Two TO-220 devices on a potted regulator board give off 3.4 W together, in still air at 70 °C. Design the part that cools them. Datum: board top face, centre of the part's footprint; mm.

- Room: 56 (x) x 58 (y) x 28 high. Resin fills the lowest 4.3.
- Board: 1.6 thick, with four slots 5.7 (x) x 1.5 at x ±13, y ±26. The part must hold itself there until potted.
- Devices: one each side, centred on x = 2, leads entering the board at y ±30.3. Each is held by an M3 screw in a clinch nut needing a 4.2 hole. One lies on a 14 x 19 insulating pad.
- A capacitor 18 x 5 x 11 high stands at x = -16.5, y = 0 and must stay there.
- Screws must be reachable over parts 16 high behind.
- A flat top of at least 52 x 24 for a label.
- A hand may press down with 100 N on the middle of the top, or with 50 N anywhere on it.
- Sink temperature 120 °C at most; 50,000 a year.

The capacitor must stay, so the sink is a bridge over it: a flat top 54.5 x 29 mm, 23.9 mm up, on two legs. It is stamped and folded from 1.2 mm aluminium sheet, then anodised black to radiate better.

The legs slope at 60°, so the screws face 30° upward and a driver clears the parts behind. The solid middle of each leg is 19 mm wide, which holds the 14 mm pad set 2 mm off centre.

Beside it, each leg is slit into eight fingers 3.5 mm wide, twisted upright so that air rises between them. About 70 cm² at 12 W/m²K gives a 40 K rise, so 110 °C.

Notches relieve the ends of the top bends. Four forked lugs pass through the slots and spread to 6.0 mm below, which holds the part until the resin does.

At 100 N in the middle, the top sees 159 MPa at most: that is for a strip only 19 mm wide, resting loose on legs 29 mm apart (725 Nmm on 4.56 mm³). The sheet is 5052-H32, which yields at about 190 MPa.

At 50 N on its free end, 17.75 mm past the leg, the top sees 148 MPa. 100 N there would bend it.

The part in build123d (millimetres):

```python
"""Heat sink."""

from functools import cache
from math import radians, tan
from build123d import *

SINK_L, SINK_TOP, SINK_H, SINK_T, SINK_R, SLOPE = 54.5, 29, 23.9, 1.2, 1.2, 60
SPINE_W, TWIST_L = 19, 4
FINGERS, FINGER_W, FINGER_PITCH, FINGER_FIRST = 4, 3.5, 4.7, 5.7  # the last: to the first finger's lower edge
BAND_AT = 22
RELIEF_L = 2  # a notch at each end of the top's bends
SKIRT_H = 2.9
LUG_W = 4.8
LUG_L = 3
LUG_PITCH = 26
FORK_W, SPLAY_AT, SPLAY = 1.2, 1.3, 0.8  # each lug is a fork, spread under the board
SINK_FOOT = SINK_TOP + 2 * (SINK_H - SKIRT_H) / tan(radians(SLOPE))
DEVICE_X = 2
DEVICE_AT = 8.5
SINK_HOLE = 4.2
TOP = (Align.CENTER, Align.CENTER, Align.MAX)
FRONT, BACK = -1, 1


def leg(side):
    """The outer face of a leg of the sink: the origin on the top's corner, -y down the slope."""
    return Rot(Z=90 + 90 * side) * Pos(0, -SINK_TOP / 2, SINK_H) * Rot(X=SLOPE)


def seat(side):
    return Pos(X=DEVICE_X) * leg(side) * Pos(Y=-DEVICE_AT)


def bridge(inset=0, below=0):
    """The room under the sink's outer face, or so much further in, as seen along x."""
    half = [(SINK_FOOT / 2, -below - inset), (SINK_FOOT / 2, SKIRT_H), (SINK_TOP / 2, SINK_H)]
    with BuildSketch() as section:
        Polygon(*half, *[(-y, z) for y, z in reversed(half)], align=None)
        fillet(section.vertices().filter_by(lambda v: v.Y > 0), SINK_R + SINK_T)
        if inset:
            offset(amount=-inset)
    return section.sketch


def finger(way):
    """A cooling finger along x: it leaves the leg in the leg's plane and is twisted upright about its lower outer edge."""
    with BuildPart() as fin:
        for k in range(3):
            with BuildSketch(Plane.YZ.offset(way * (SPINE_W + k * TWIST_L) / 2)) as section:
                Rectangle(FINGER_W, SINK_T, rotation=k * (90 - SLOPE) / 2, align=(Align.MIN, Align.MAX))
        loft()
        extrude(section.sketch, amount=way * ((SINK_L - SPINE_W) / 2 - TWIST_L))
    return fin.part


def prong(splay):
    """Half a lug, as (x, z) from the lug's middle; its tip is chamfered."""
    inner, outer, tip = FORK_W / 2, LUG_W / 2, 0.4
    return [(outer, 0), (outer, -SPLAY_AT), (outer + splay * (1 - tip / (LUG_L - SPLAY_AT)), tip - LUG_L),
            (outer + splay - tip, -LUG_L), (inner + splay, -LUG_L), (inner, -SPLAY_AT), (inner, 0)]


@cache
def make_heat_sink(splay=SPLAY):
    wing, fingers = (SINK_L - SPINE_W) / 2, [finger(-1), finger(1)]
    flat = SINK_TOP - 2 * (SINK_R + SINK_T) * tan(radians(SLOPE / 2))
    with BuildPart() as sink:
        with BuildSketch(Plane.YZ):
            add(bridge())
            add(bridge(SINK_T), mode=Mode.SUBTRACT)
        extrude(amount=SINK_L / 2, both=True)
        for side in (FRONT, BACK):
            with Locations(leg(side) * Pos(Y=-BAND_AT / 2), Pos(0, side * (flat + BAND_AT) / 2, SINK_H)):
                with GridLocations(SINK_L - wing, 0, 2, 1):
                    Box(wing, BAND_AT, 3 * SINK_T, mode=Mode.SUBTRACT)
            with Locations(*[leg(side) * Pos(Y=-FINGER_FIRST - k * FINGER_PITCH) for k in range(FINGERS)]):
                add(fingers)
            with Locations(seat(side)):
                Cylinder(SINK_HOLE / 2, 3 * SINK_T, mode=Mode.SUBTRACT)
            with BuildSketch(Plane.XZ.offset(side * (SINK_FOOT - SINK_T) / 2)):
                with GridLocations(LUG_PITCH, 0, 2, 1):
                    Polygon(*reversed(prong(splay)), align=None)
                mirror(about=Plane.YZ)
            extrude(amount=SINK_T / 2, both=True)
        with Locations((0, 0, SINK_H)):  # beside the legs the top runs on flat
            with GridLocations(SINK_L - wing, 0, 2, 1):
                Box(wing, SINK_TOP, SINK_T, align=TOP)
            with GridLocations(SPINE_W + SINK_T, SINK_TOP - RELIEF_L, 2, 2):
                Box(SINK_T, RELIEF_L, SINK_T, align=TOP, mode=Mode.SUBTRACT)
    return sink.part


result = make_heat_sink()
```
